Side cover for the motor side of a surveying instrument, with its hand controls. x is outward from the pan axis, z up from the tripod face.

The frame's edge is at x = 70. Its half depth is 39.5 mm at the foot, z = 86, 43.5 at mid height, about 49 at z = 297 and 31 at the top, z = 344. M2.5 threads: (y, z) = (±32.5, 100), (±37, 215), (±24.5, 333). A 1 mm foam gasket between must be squeezed to 0.65. The motor's shaft reaches x = 79 at z = 285.

Two encoders with M7 bushes, bodies 6.5 deep, sit at y = 0, z = 140 and 196. Their 39 mm knobs start at x = 106.5. A rubber key, 11 × 20, is at (-22, 168). All three share a board whose outer face is at x = 95.5, with screws at (-22, 150), (-22, 186) and (16, 168).

IP65, -30 to +50 °C. 1,000 a year.

A deep, curved shell with seats for controls suits injection moulding, and 1,000 a year carries the tool. I use PC-ABS with a 2.5 mm wall and draft along x, the direction in which it leaves the mould.

Six tubes carry the screws. Each presses the gasket with a 7 mm rim, while a 4.8 mm stop passes through the foam and bears on the frame. The gap therefore stays at 0.65 mm when the screws are tightened. Short ribs tie the tubes to the wall.

The encoders seat at x = 102, 6.5 mm from the board. Each bush passes a 7.2 mm hole with a recess round it for an O-ring. Outside, a round pad rises to x = 106, just under the knob, and is sunk 1.5 mm for the panel nut. Round the upper encoder, where the cover bulges most, its inside would lie at x = 103.3 and leave only 1.2 mm of wall under this sink. The flat inside at x = 102, on which that encoder seats, is therefore 38 mm across, 2.5 mm beyond the 33 mm sink all round, and keeps the wall under it at 2.5 mm.

The key's opening is 0.2 mm larger all round, with a rim inside that holds the rubber. Three bosses with 1.7 mm pilot holes take the board's screws.

The model, in CadQuery:

```python
"""Knob cover."""

import math
import cadquery as cq

TILT_Z = 285  # tilt axis above the tripod face
DRAFT = 1  # of the mould, in degrees
CLEAR = {2: 2.4, 2.5: 2.9, 3: 3.4, 4: 4.5, 6: 6.6}  # clearance holes
TAPPING_PILOT = 1.7
GASKET_GAP = 0.65
SIDES = (1, -1)


def slope(angle):
    return math.tan(math.radians(angle))


def across(x):
    """The plane of (y, z) at x."""
    return cq.Workplane("YZ", origin=(x, 0, 0))


def facing(y):
    """The plane of (x, z) at y; its normal points to -y."""
    return cq.Workplane("XZ", origin=(0, y, 0))


def mirrored(half):
    """The corners of a symmetric outline from those of its right half."""
    return [*half, *((-p[0], *p[1:]) for p in reversed(half) if p[0])]


def oblong(u0, u1, v0, v1, radius=0):
    return [(u0, v0, radius), (u1, v0, radius), (u1, v1, radius), (u0, v1, radius)]


def corners_of(points):
    """Each corner with the unit vectors toward its neighbours, and its radius."""
    spots = [cq.Vector(p[0], p[1]) for p in points]
    for k, p in enumerate(points):
        back = (spots[k - 1] - spots[k]).normalized()
        on = (spots[(k + 1) % len(spots)] - spots[k]).normalized()
        yield spots[k], back, on, p[2] if len(p) > 2 else 0


def outline(points, plane):
    """A closed wire through corners (u, v). A third number rounds that corner."""
    runs = []
    for at, back, on, radius in corners_of(points):
        half = back.getAngle(on) / 2
        leg = radius / math.tan(half) if radius else 0
        middle = at + (back + on).normalized() * (radius / math.sin(half) - radius) if radius else None
        runs.append((at + back * leg, middle, at + on * leg))
    first = runs[0][0]
    last = first
    wire = plane.moveTo(first.x, first.y)
    for start, middle, end in runs:
        if (start - last).Length > 1e-6:
            wire = wire.lineTo(start.x, start.y)
        if middle is not None:
            wire = wire.threePointArc((middle.x, middle.y), (end.x, end.y))
        last = end
    return wire.close()


def inset(points, by):
    """The corners of an anticlockwise outline moved inward; outward if negative."""
    moved = []
    for at, back, on, radius in corners_of(points):
        first, second = cq.Vector(back.y, -back.x), cq.Vector(-on.y, on.x)
        to = at + (first + second) * (by / (1 + first.dot(second)))
        moved.append((to.x, to.y, max(radius - math.copysign(1, on.cross(back).z) * by, 0.3) if radius > 0 else radius))
    return moved


def loft(sections):
    """A ruled solid through outlines, each given as its x and its corners."""
    wires = [outline(points, across(x)).val() for x, points in sections]
    return cq.Workplane("YZ").newObject(wires).toPending().loft(ruled=True)


def prism(points, x, length, draft=0):
    """An anticlockwise outline raised from its plane at x, narrowing by the draft."""
    if draft:
        return loft([(x, points), (x + length, inset(points, abs(length) * slope(draft)))])
    return outline(points, across(x)).extrude(length)


def peg(x, spots, d, length, draft=0):
    """Round bosses or holes from the plane at x; d is the diameter at the plane."""
    tip, along = d / 2 - abs(length) * slope(draft), cq.Vector(math.copysign(1, length), 0, 0)
    places = [cq.Vector(x, y, z) for y, z in spots]
    if draft:
        pegs = [cq.Solid.makeCone(d / 2, tip, abs(length), place, along) for place in places]
    else:
        pegs = [cq.Solid.makeCylinder(d / 2, abs(length), place, along) for place in places]
    return cq.Workplane(obj=cq.Compound.makeCompound(pegs))


FRAME_Z = (86, 344)
FRAME_X = 70
FRAME_SIDE = [(39.5, FRAME_Z[0] + 0.7), (43.5, 145, 900), (43.5, 240, 300), (31, FRAME_Z[1])]  # half depth, height, radius
BULGE = [(41, 232), (49.5, 297, 12), (31, 321)]  # room for the motor round the tilt axis
BULGE_X = (38, 50, 73, 93)
BULGE_FADE = 16.5
BULGE_EDGE = 3
COVER_SCREWS = [(side * y, z) for y, z in ((32.5, 100), (37, 215), (24.5, 333)) for side in SIDES]


def side_corners(narrow=0, low=0):
    """The alidade's outline from the side, narrowed and lowered for draft and walls."""
    (y0, z0), *middle, (y1, z1) = FRAME_SIDE
    return mirrored([(0, FRAME_Z[0] + low), (y0 - narrow + low * 0.07, z0 + low), *((y - narrow, z, r) for y, z, r in middle), (y1 - narrow + low * 0.12, z1 - low)])


def bulge_corners(narrow=0, wall=0):
    return inset(mirrored([(p[0] - narrow, *p[1:]) for p in BULGE]), wall)


COVER_X, COVER_WALL, COVER_LEAN, COVER_EDGE, PANEL_EDGE = FRAME_X + GASKET_GAP, 2.5, 4, 1.2, 1.5
COVER_LAND = [(97.5, 80), (101.3, 155, 900), (101.3, 245, 900), (99.5, 350)]  # x and height beside the raised panel
COVER_CROWN = [(85, 80), (101.5, 98), (107.3, 190, 1000), (100.7, 329), (90.5, 350)]
COVER_FACET = [(93.5, 29.4, 344), (100, 20, 329), (100.5, 41, 240)]
PANEL_FOOT = (96, [(23, 97, 17), (34.5, 160, 250), (35, 235, 500), (21.5, 340)])
PANEL_TOP = (108, [(18, 121, 15), (28.5, 165, 150), (29, 235, 400), (15.5, 340)])
COVER_SEAT_X, COVER_BOSS, COVER_SINK = 90.5, 8, 5.2
COVER_TUBE, COVER_STOP = 7.4, 4.8  # the tube presses the gasket; its stop passes through and bears on the frame
BADGE = mirrored([(20, 306, 3), (18.7, 318.5, 3)])
JOG_Z = (140, 196)
JOG_D = 39
ENCODER_SEAT_X, JOG_PAD_X = 102, 106
JOG_RING_SEAT = (9.6, 0.75)
TRIGGER_AT = (-22, 168)
TRIGGER_SIZE = (11, 20)
KNOB_BOARD_X, KNOB_BOARD_SCREWS = ENCODER_SEAT_X - 6.5, [(-22, 150), (-22, 186), (16, 168)]


def profile_along_y(points, wall):
    """All that lies inside a cover's outline from the front."""
    return outline(inset([(40, points[0][1]), *points, (40, points[-1][1])], wall), facing(60)).extrude(120)


def on_side_edge(e):
    """Whether an edge runs up the side of the cover."""
    at = e.positionAt(0.5)
    return at.x > 94 and abs(at.y) > (38 if at.z < 280 else 34) and abs(e.tangentAt(0.5).z) > 0.6


def on_panel_rim(e):
    """Whether an edge of the crown is at the sides or the foot of the panel."""
    at = e.positionAt(0.5)
    return abs(at.y) > 1 or at.z < 110


def cover_skin(wall=0):
    start, end = COVER_X - bool(wall), 110
    skin = loft([(x, side_corners(wall + (x - COVER_X) * slope(COVER_LEAN), wall + (x - COVER_X) * slope(DRAFT))) for x in (start, end)])
    skin = skin.intersect(profile_along_y(COVER_LAND, wall))
    for side in SIDES:
        a, b, c = (cq.Vector(x, side * y, z) for x, y, z in COVER_FACET)
        facet = cq.Plane(origin=a, normal=(b - a).cross(c - a) * side)
        skin = skin.cut(cq.Workplane(facet).workplane(offset=-wall).rect(800, 800).extrude(100))
    skin = skin.union(loft([(x - wall, inset(mirrored(half), wall * 0.7)) for x, half in (PANEL_FOOT, PANEL_TOP)]))
    skin = skin.union(loft([(x, bulge_corners(narrow, wall)) for narrow, x in ((0, start), (0.15, BULGE_X[2] - wall / 2), (BULGE_FADE, BULGE_X[3] - wall / 2))]))
    skin = skin.intersect(profile_along_y(COVER_CROWN, wall))
    if not wall:
        skin = skin.edges().filter(lambda e: all(abs(v.X - BULGE_X[2]) < 0.01 for v in e.Vertices())).fillet(BULGE_EDGE)
        skin = skin.edges().filter(on_side_edge).fillet(COVER_EDGE)
        crown = skin.faces().filter(lambda f: f.Center().x > 102 and f.normalAt().x > 0.95)
        skin = crown.edges().filter(on_panel_rim).fillet(PANEL_EDGE)
    return skin


def cover_room():
    """The hollow of a cover, with the screw bosses standing in it."""
    room = (
        cover_skin(COVER_WALL)
        .cut(peg(110, COVER_SCREWS, COVER_BOSS + 1.4, COVER_SEAT_X - 2 - 110, DRAFT))
        .cut(peg(COVER_SEAT_X, COVER_SCREWS, COVER_TUBE, COVER_X - 1 - COVER_SEAT_X, 0.5))
    )
    for y, z in COVER_SCREWS:
        room = room.cut(prism(oblong(*sorted((y, y + math.copysign(12, y))), z - 1.1, z + 1.1), 100, COVER_X - 101, 0.5))  # tie to the wall
    return room


def cover_marks():
    """Screw holes, the field of the name plate and the mark of the tilt axis."""
    return (
        peg(COVER_SEAT_X, COVER_SCREWS, COVER_SINK - 0.3, 110 - COVER_SEAT_X, -0.6)
        .union(peg(COVER_SEAT_X, COVER_SCREWS, CLEAR[2.5] - 0.1, COVER_X - 1 - COVER_SEAT_X, -0.5))
        .union(prism(BADGE, 101, 3))
        .union(prism(oblong(-10, 10, TILT_Z - 0.4, TILT_Z + 0.4), 102.4, 2))
        .union(peg(102.4, [(0, TILT_Z)], 3, 2))
    )


def trigger_corners(grow=0):
    (y, z), (w, h) = TRIGGER_AT, TRIGGER_SIZE
    return inset(oblong(y - w / 2, y + w / 2, z - h / 2, z + h / 2, w / 2 - 0.1), -grow)


jogs = [(0, z) for z in JOG_Z]
hollow = (
    cover_room()
    .union(peg(ENCODER_SEAT_X, jogs, 18, -6, -DRAFT))
    .cut(peg(ENCODER_SEAT_X, jogs, JOG_D - 1, 4, -DRAFT))  # wider than the nut's sink, to keep the wall under it
    .cut(peg(KNOB_BOARD_X, KNOB_BOARD_SCREWS, 4.6, 9, -DRAFT))
    .cut(prism(trigger_corners(3.2), ENCODER_SEAT_X - 2.5, 7, -DRAFT))  # rim round the trigger
    .union(prism(trigger_corners(1.9), ENCODER_SEAT_X, -3))
)
cover = (
    cover_skin()
    .union(peg(JOG_PAD_X, jogs, JOG_D - 2, -3, -15))
    .cut(hollow)
    .union(peg(COVER_X, COVER_SCREWS, COVER_STOP, -GASKET_GAP))
    .cut(cover_marks())
    .cut(peg(ENCODER_SEAT_X - 1, jogs, 7.2, 6))
    .cut(peg(ENCODER_SEAT_X, jogs, *JOG_RING_SEAT))
    .cut(peg(JOG_PAD_X, jogs, JOG_D - 6, -1.5))
    .cut(peg(KNOB_BOARD_X, KNOB_BOARD_SCREWS, TAPPING_PILOT, 6.5))
    .cut(prism(trigger_corners(0.2), ENCODER_SEAT_X - 1, 8, -DRAFT))
)

result = cover
```
